This piece closes the back of a servo motor, holds its rear bearing and shelters the encoder. Datum: joint with the motor's tube, z to the rear, y up.
- Tube: 113 mm square, each side 71 mm wide between cut-back corners, with two grooves 4.5 mm deep, 12.5 to 25.5 mm from its middle; bore 104 H7, O-ring 100 x 2; M5 screws at (±51.5, 30.5) and (±30.5, -51.5).
- Bearing 20 x 47 x 14, free to slide, z -17 to -3. A wave spring of 120 N fills the 3 mm behind it. Radial load 205 N.
- Shaft tail: 16 mm, to z 4.
- Encoder: 37 mm across, z 5 to 34. Its feet take M3 screws at (-24, 0) and (27, 0), on shims from z 13.
- Winding's resin: bore 58 mm, its back at z -8.9; the bearing's hub reaches into it.
- Winding plug, 7 x 18.3 mm, and sensor lead: 36 to 39 mm from the axis, 15° either side of vertical, reached from behind.
- Also fixed in here: the earth lead's ring terminal, by an M4 screw, and the sensor's connector, by an M3 screw through its ear.
- Socket plate: 35 x 68 mm, underside at y 56.5, centred at z 18.5, with two 16 mm lead ways at x ±15 and O-rings 18 x 1.5; four M3 screws at x ±30, z 5.5 and 31.5.
- A flat, gasketed cover at z 36.5.

Splash-proof; 3,000 a year.

The encoder's room, posts and bearing hub make one drafted shape. I cast it in A356 by the lost-wax process, then turn spigot and bearing seat in one chucking so that they run true.

The hub reaches 18 mm forward with 3.5 mm of wall round the bearing. The 3.5 mm floor backs the wave spring and has a 30 mm hole for the shaft's tail. Above it a curved window 13 mm wide lets the winding's plug and sensor lead through.

Posts rise to z 13 for the encoder's feet, and two more take the earth lead and the sensor's connector. The encoder's posts stand unevenly, as its feet do, so it fits one way.

The top is milled flat at y 56.5. Recesses 1.15 mm deep squeeze the 1.5 mm O-rings by 23 %. At the back a rebate 1.5 mm deep holds the gasket inside a thin lip on which the cover seats, held by seven M3 screws.

The model, in CadQuery:

```python
"""Rear housing."""

import math
import cadquery as cq

FRAME = 113
HALF = FRAME / 2
FLANGE_T = 12.5
TIE_OUT, TIE_SIDE = 51.5, 30.5  # a tie screw: out from the axis, and along the side
STOCK = 0.5
CORE_DRAFT = 2.5
CAST_R = 1.5
LEAD_IN = 0.5
TAP_DRILL = {3: 2.5, 4: 3.3, 5: 4.2}
CLEARANCE = {3: 3.4, 4: 4.5, 5: 5.5}
DRILL_PAST = 2.5  # full drill diameter beyond each thread
HOUSING_L = 149.5
HOUSING_END = FLANGE_T + HOUSING_L
RIB_OUT, RIB_IN, GROOVE_AT, GROOVE_DEPTH, PANEL, CHANNEL_FLAT = 35.5, 25.5, 20.5, 4.5, 12.5, 6
REGISTER_D = 104
SPIGOT_D, SPIGOT_BORE, REAR_SPIGOT_L = REGISTER_D - 0.04, 96, 7
GLAND_D, GLAND_W, GLAND_AT = 100.8, 2.7, 3.6
REAR_BEARING = (20, 47, 14)
REAR_L, REAR_PLATE_T = 36.5, 3.5
CREASE, RUN_OUT = 14.5, 4.8
BODY_ROOT = [(34.8, HALF + 1, 0), (34.8, 41.3, 2), (47.5, 25.3, 1.5), (55.6, 25.3, 1), (56.2, CREASE, 0),
             (56.2, -CREASE, 0), (55.2, -35.1, 1), (41.3, -35.1, 2), (25.3, -47.5, 1.5), (25.3, -56.2, 1)]
BODY_END = [(34, HALF + 0.3, 0), (34, 40.5, 2), (45.5, 23.3, 1.5), (53.2, 23.3, 3), (53.6, CREASE, 0),
            (53.6, -CREASE, 0), (52.8, -33, 3), (41, -33, 2), (23.3, -46, 1.5), (23.3, -54.5, 3)]
ROOM = [(25.5, 52, 2.5), (25.5, 44, 4), (41.5, 22, 3), (41.5, 16.1, 3.2), (50, 16.1, 2.5), (50, -25.8, 2.5), (43, -25.8, 3), (40.3, -29.4, 2.5),
        (20, -44.3, 3), (20, -51.3, 2.5), (4.5, -51.3, 2.5), (3, -46.3, 2.5)]  # the encoder's room, round the screw bosses
ROOM_DRAFT = 1.7
REAR_HUB_D, REAR_HUB_L, TAIL_HOLE = 54, 18, 30
WINDOW_R, WINDOW_W, WINDOW_ARC = 37.5, 13, 52  # way for the stator's plugs
POST_D, POST_TOP, POST_THREAD, SPOT_FACE_D = 8, 13, 8.3, 10  # posts for the encoder, the earth lead and the thermistor's socket
ENCODER_POSTS, EARTH_POST, SENSOR_POST = [(-24, 0), (27, 0)], (-32, 11), (34, -19)  # uneven, so that the encoder fits one way
POSTS = [*ENCODER_POSTS, SENSOR_POST, EARTH_POST]
REAR_TIES = [(-TIE_OUT, TIE_SIDE), (-TIE_SIDE, -TIE_OUT), (TIE_SIDE, -TIE_OUT), (TIE_OUT, TIE_SIDE)]
REBATE_DEPTH = 1.5
REBATE = [(32.8, 54.2, 2.2), (32.8, 40.1, 3), (44.9, 22.1, 2.5), (52.2, 22.1, 2.2), (52.2, -18, 20), (51.6, -31.8, 2.2),
          (40.6, -31.8, 3), (22.1, -45.4, 2.5), (22.1, -53.3, 2.2)]
COVER_SCREWS = [(-29, 45), (-45, 19.3), (-45.5, -29), (0, -50), (45.5, -29), (45, 19.3), (29, 45)]
COVER_THREAD = 7.5
PLATE_AT = 180.5
PLATE_SCREWS = [(x, y) for x in (-13, 13) for y in (-30, 30)]
DECK_THREAD = 6
SOCKET_Y, LEAD_HOLE = 15, 16
FOOT_RING_BORE, FOOT_RING_CORD, FOOT_GLAND = 18, 1.5, 1.15  # O-rings above and below the plate
FOOT_RING_D = FOOT_RING_BORE + 2 * FOOT_RING_CORD


def polar(r, angle):
    return r * math.cos(math.radians(angle)), r * math.sin(math.radians(angle))


def turned(x, y, angle):
    c, s = polar(1, angle)
    return x * c - y * s, x * s + y * c


def slope(length, angle):
    return length * math.tan(math.radians(angle))


def both_sides(half):
    return half + [(-x, y, r) for x, y, r in reversed(half)]


def four_sides(eighth):
    side = [(x, -y, r) for x, y, r in reversed(eighth)] + eighth
    return [(*turned(x, y, a), r) for a in range(0, 360, 90) for x, y, r in side]


CHANNEL = [(HALF, RIB_OUT, 1.2), (RIB_OUT + CHANNEL_FLAT, RIB_OUT, 5)]
GROOVE = [(HALF, PANEL, 3), (HALF - GROOVE_DEPTH, GROOVE_AT, 1.5), (HALF, RIB_IN, 1.5)]


def outline(corners, plane="XY", z=0):
    """A polygon through corners (x, y) or (x, y, radius)."""
    points = [c[:2] for c in corners]
    if sum(a[0] * b[1] - a[1] * b[0] for a, b in zip(points, points[1:] + points[:1])) < 0:
        points.reverse()
    face = cq.Face.makeFromWires(cq.Wire.makePolygon([cq.Vector(*p) for p in points], close=True))
    for r in sorted({c[2] for c in corners if len(c) == 3} - {0}):
        spots = [c[:2] for c in corners if c[2:] == (r,)]
        face = face.fillet2D(r, [v for v in face.Vertices() if any(math.dist(v.toTuple()[:2], p) < 1e-4 for p in spots)])
    base = cq.Workplane(plane, origin=(0, 0, z))
    return base.newObject([face.outerWire().moved(base.plane.location)]).toPending()


def turning(corners):
    """A half section (radius, z) revolved about Z."""
    return outline(corners, "XZ").revolve(360, (0, 0, 0), (0, 1, 0))


def tapped_hole(size, depth):
    """A blind thread down from z = 0, with its tap drill's end and point."""
    r, floor = TAP_DRILL[size] / 2, -depth - DRILL_PAST
    return turning([(0, 0), (size / 2, 0), (size / 2, -depth), (r, -depth), (r, floor), (0, floor - slope(r, 20))]).val()


def tap(part, plane, points, size, depth):
    hole = tapped_hole(size, depth)
    return part.copyWorkplane(cq.Workplane(plane)).pushPoints(points).cutEach(lambda loc: hole.moved(loc), True)


def spigot_cut(shoulder, tip):
    """What the lathe takes off round a spigot: shoulder face, register, O-ring groove and lead-in."""
    way, r = math.copysign(1, tip - shoulder), SPIGOT_D / 2
    near, far = (shoulder + way * (GLAND_AT + k * GLAND_W / 2) for k in (-1, 1))
    return turning([(FRAME, shoulder), (r, shoulder), (r, near), (GLAND_D / 2, near), (GLAND_D / 2, far), (r, far),
                    (r, tip - way * LEAD_IN), (r - LEAD_IN, tip), (SPIGOT_BORE / 2 - 2, tip), (SPIGOT_BORE / 2 - 2, tip + way), (FRAME, tip + way)])


def rear_body():
    """The rear housing's outside: a plate that carries on the tube's outline, and the drafted body."""
    plate = outline(four_sides(CHANNEL), z=-STOCK).extrude(REAR_PLATE_T + STOCK, taper=CORE_DRAFT)
    root = outline(both_sides(BODY_ROOT), z=-STOCK).val()
    end = outline(both_sides(BODY_END), z=REAR_L + STOCK).val()
    return plate.union(cq.Workplane(obj=cq.Solid.makeLoft([root, end], True)))


def run_outs():
    """The tube's grooves run out to a point on this part's sides and underside."""
    cuts = []
    for angle in (0, 180, 270):
        for side in (-1, 1):
            corners = [(*turned(x + 0.2, side * y, angle), -STOCK) for x, y, _ in GROOVE]
            corners.append((*turned(HALF + 0.2, side * CREASE, angle), RUN_OUT))
            faces = [cq.Face.makeFromWires(cq.Wire.makePolygon([cq.Vector(*c) for c in corners[:k] + corners[k + 1:]], close=True))
                     for k in range(4)]
            cuts.append(cq.Solid.makeSolid(cq.Shell.makeShell(faces)))
    return cuts


def window_outline(z, width):
    """A slot along an arc about the axis."""
    inner, outer = WINDOW_R - width / 2, WINDOW_R + width / 2
    start, end = 90 - WINDOW_ARC / 2, 90 + WINDOW_ARC / 2
    return (
        cq.Workplane("XY", origin=(0, 0, z))
        .moveTo(*polar(outer, start))
        .threePointArc((0, outer), polar(outer, end))
        .tangentArcPoint(polar(inner, end), relative=False)
        .threePointArc((0, inner), polar(inner, start))
        .tangentArcPoint(polar(outer, start), relative=False)
        .close()
        .val()
    )


def rear_casting():
    back, tip, nose = REAR_L + STOCK, -REAR_SPIGOT_L - STOCK, -REAR_HUB_L - STOCK
    seat = REAR_BEARING[1] / 2 - STOCK
    casting = rear_body()
    for cut in run_outs():
        casting = casting.cut(cut)
    casting = casting.cut(outline(both_sides(ROOM), z=back).extrude(REAR_PLATE_T - back, taper=ROOM_DRAFT))
    posts = (
        cq.Workplane("XY", origin=(0, 0, POST_TOP + STOCK))
        .pushPoints(POSTS)
        .circle(POST_D / 2)
        .extrude(REAR_PLATE_T - POST_TOP - STOCK, taper=-CORE_DRAFT)
    )
    floor_middle = cq.Vertex.makeVertex(0, 0, REAR_PLATE_T)
    casting = casting.union(posts).faces().filter(lambda f: f.distance(floor_middle) < 1e-4).edges().fillet(1)
    # Spigot and bearing hub
    casting = casting.union(
        turning([(REGISTER_D / 2 + 2, -STOCK), (REGISTER_D / 2 + 0.7, -STOCK, 0.8), (REGISTER_D / 2 + STOCK, tip), (SPIGOT_BORE / 2, tip),
                 (SPIGOT_BORE / 2 - STOCK, -STOCK, 1), (WINDOW_R, -STOCK), (WINDOW_R, 0), (REGISTER_D / 2 + 2, 0)]))
    casting = casting.union(
        turning([(WINDOW_R, 0), (WINDOW_R, -STOCK), (REAR_HUB_D / 2 + slope(REAR_HUB_L, CORE_DRAFT), -STOCK, CAST_R), (REAR_HUB_D / 2, nose), (seat, nose),
                 (seat - slope(REAR_HUB_L, CORE_DRAFT), -STOCK, 0.8), (TAIL_HOLE / 2 + 2, -STOCK), (TAIL_HOLE / 2 + 2, 0)]))
    # Ways for the shaft's tail and the plugs
    depth = REAR_PLATE_T + STOCK
    tail = cq.Workplane("XY", origin=(0, 0, REAR_PLATE_T)).circle(TAIL_HOLE / 2).extrude(-depth, taper=2 * CORE_DRAFT)
    window = cq.Solid.makeLoft(
        [window_outline(REAR_PLATE_T, WINDOW_W), window_outline(-STOCK, WINDOW_W - 2 * slope(depth, 2 * CORE_DRAFT))], True)
    return casting.cut(tail).cut(cq.Workplane(obj=window))


seat = REAR_BEARING[1] / 2
deck = cq.Plane((0, HALF, PLATE_AT - HOUSING_END), (0, 0, 1), (0, 1, 0))
back_face = cq.Plane((0, 0, REAR_L), (1, 0, 0), (0, 0, 1))
post_tops = cq.Plane((0, 0, POST_TOP), (1, 0, 0), (0, 0, 1))

rear = rear_casting().cut(spigot_cut(0, -REAR_SPIGOT_L))
rear = rear.cut(turning([(0, 0), (seat, 0), (seat, LEAD_IN - REAR_HUB_L), (seat + LEAD_IN, -REAR_HUB_L), (WINDOW_R, -REAR_HUB_L),
                         (WINDOW_R, -REAR_HUB_L - 1), (0, -REAR_HUB_L - 1)]))
# The back and the deck are milled flat
rear = rear.intersect(cq.Workplane("XY").box(2 * FRAME, 2 * FRAME, 2 * FRAME).translate((0, HALF - FRAME, REAR_L - FRAME)))
rear = rear.cut(outline(both_sides(REBATE), z=REAR_L).extrude(-REBATE_DEPTH))
rear = rear.cut(cq.Workplane("XY").pushPoints(REAR_TIES).circle(CLEARANCE[5] / 2).extrude(FRAME, both=True))
rear = tap(rear, back_face, COVER_SCREWS, 3, COVER_THREAD)

rear = rear.cut(cq.Workplane(post_tops).pushPoints(POSTS).circle(SPOT_FACE_D / 2).extrude(2 * STOCK))
rear = tap(rear, post_tops, [*ENCODER_POSTS, SENSOR_POST], 3, POST_THREAD)
rear = tap(rear, post_tops, [EARTH_POST], 4, POST_THREAD)

rear = (
    rear.copyWorkplane(cq.Workplane(deck))
    .pushPoints([(0, -SOCKET_Y), (0, SOCKET_Y)])
    .cboreHole(LEAD_HOLE, FOOT_RING_D, FOOT_GLAND, DECK_THREAD)
)
rear = tap(rear, deck, PLATE_SCREWS, 3, DECK_THREAD)

result = rear
```
